- Closes the housing of a drone's motor controller and sheds its heat into the rotor's downwash.
- Datum: housing middle; x toward the motor, z up from the tube axis below.
- Housing rim: 119 × 65 mm outside, with foam on it. Stops at its corners meet the lid at z = 38.4; 2.9 mm screws at (±54, ±27.5).
- Board: top at z = 34.6. Its transistors heat an area of 30 × 42 mm centred at x = 29, covered by a soft pad that should be pressed to 2.3 mm.
- Capacitors: need clear room of 40 × 47 mm around x = -9.5, up to 13 mm above the board.
- A status lamp shines up through 9 × 26 mm at x = -48, under a lens fixed on top.
- Heat: about 11 W of conduction loss in hover, plus switching.
- Spray and hosing. 12,000 a year.

The lid is also the heat sink, so it has to be metal, and fins, a hump and a window in one piece suit die casting. In A380 it comes out with its fins and holes finished, then is tumbled and painted.

The plate is 3 mm thick. Under it a land of 30 × 42 mm reaches down 1.5 mm to z = 36.9, which leaves exactly 2.3 mm for the pad. Five fins stand over that land and a sixth just beyond it, 2.6 mm thick at the root and at a pitch of 6 mm, so the heat has a short way up into them. They are 9.6 mm high and run across the arm. A seventh stands beyond the hump.

The hump covers the capacitors with a roof 2.5 mm thick, and ends level with the fins at z = 51. Raising the whole lid instead would have put the plate far above the transistors.

Steep draft, 2.5° on the fins and 4° on the hump, lets it leave the die. The screw holes are cast at 3.6 mm.

The model, in FreeCAD:

```python
"""Controller lid."""

import math

import FreeCAD as App
import Part
from FreeCAD import Vector

CORNERS = {"front left": (1, 1), "rear left": (-1, 1), "rear right": (-1, -1), "front right": (1, -1)}
ESC_L = 120
ESC_W = 66
ESC_BOARD_Z = 33
LID_Z = 38.4
LID_T = 3
ESC_TOP = 51
ESC_SCREW = (54, 27.5)
FET_X, FET_PAD, HUMP_X, LAMP_X = 29, (30, 42), -9.5, -48
BOARD_T = 1.6
UP = Vector(0, 0, 1)


def four(x, y):
    return [(sx * x, sy * y) for sx, sy in CORNERS.values()]


def both_y(half):
    """A set of places, from its +y half."""
    return [*half, *((x, -y) for x, y in reversed(half))]


def oblong(w, h, r, at, z):
    """A rectangular wire with rounded corners, at height z."""
    arcs = [
        Part.makeCircle(r, Vector(at[0] + x, at[1] + y, z), UP, 90 * i, 90 * (i + 1))
        for i, (x, y) in enumerate(four(w / 2 - r, h / 2 - r))
    ]
    edges = []
    for arc, following in zip(arcs, [*arcs[1:], arcs[0]]):
        edges += [arc, Part.makeLine(arc.Vertexes[-1].Point, following.Vertexes[0].Point)]
    return Part.Wire(edges)


def pad(w, h, r, at, start, end, draft):
    """A rounded block from start to end along z; it narrows toward the end by the draft."""
    inset = abs(end - start) * math.tan(math.radians(draft))
    return Part.makeLoft(
        [oblong(w, h, r, at, start), oblong(w - 2 * inset, h - 2 * inset, r - inset, at, end)],
        True,
        True,
    )


def discs(d, places, start, end, draft):
    """Round pads from start to end along z; they narrow toward the end by the draft."""
    height = abs(end - start)
    inset = height * math.tan(math.radians(draft))
    direction = UP if end > start else -UP
    return [Part.makeCone(d / 2, d / 2 - inset, height, Vector(x, y, start), direction) for x, y in places]


LID = (ESC_L - 1, ESC_W - 1)
PAD_TOP = ESC_BOARD_Z + BOARD_T + 2.3
LAMP = (9, 26)

top = LID_Z + LID_T
lid = pad(*LID, 4, (0, 0), LID_Z, top, 3)
features = [pad(46, 53, 4, (HUMP_X, 0), top, ESC_TOP, 4)]  # over the capacitors
for x in (*range(18, 49, 6), -37):
    features.append(pad(2.6, 48, 1.1, (x, 0), top, ESC_TOP, 2.5))
features.append(pad(*FET_PAD, 2, (FET_X, 0), LID_Z, PAD_TOP, 3))  # presses the thermal pad
features += discs(4.5, both_y([(x, LID[1] / 2 - 3) for x in (-16, 35)]), top, top + 2, 10)
lid = lid.multiFuse(features).removeSplitter()

lid = lid.cut(pad(41.5, 48.5, 2, (HUMP_X, 0), LID_Z, ESC_TOP - 2.5, 4))
lid = lid.cut(pad(*LAMP, 2, (LAMP_X, 0), top, LID_Z, 3))
for hole in discs(3.6, four(*ESC_SCREW), top, LID_Z, 3):
    lid = lid.cut(hole)

result = lid.removeSplitter()
Part.show(result)
```
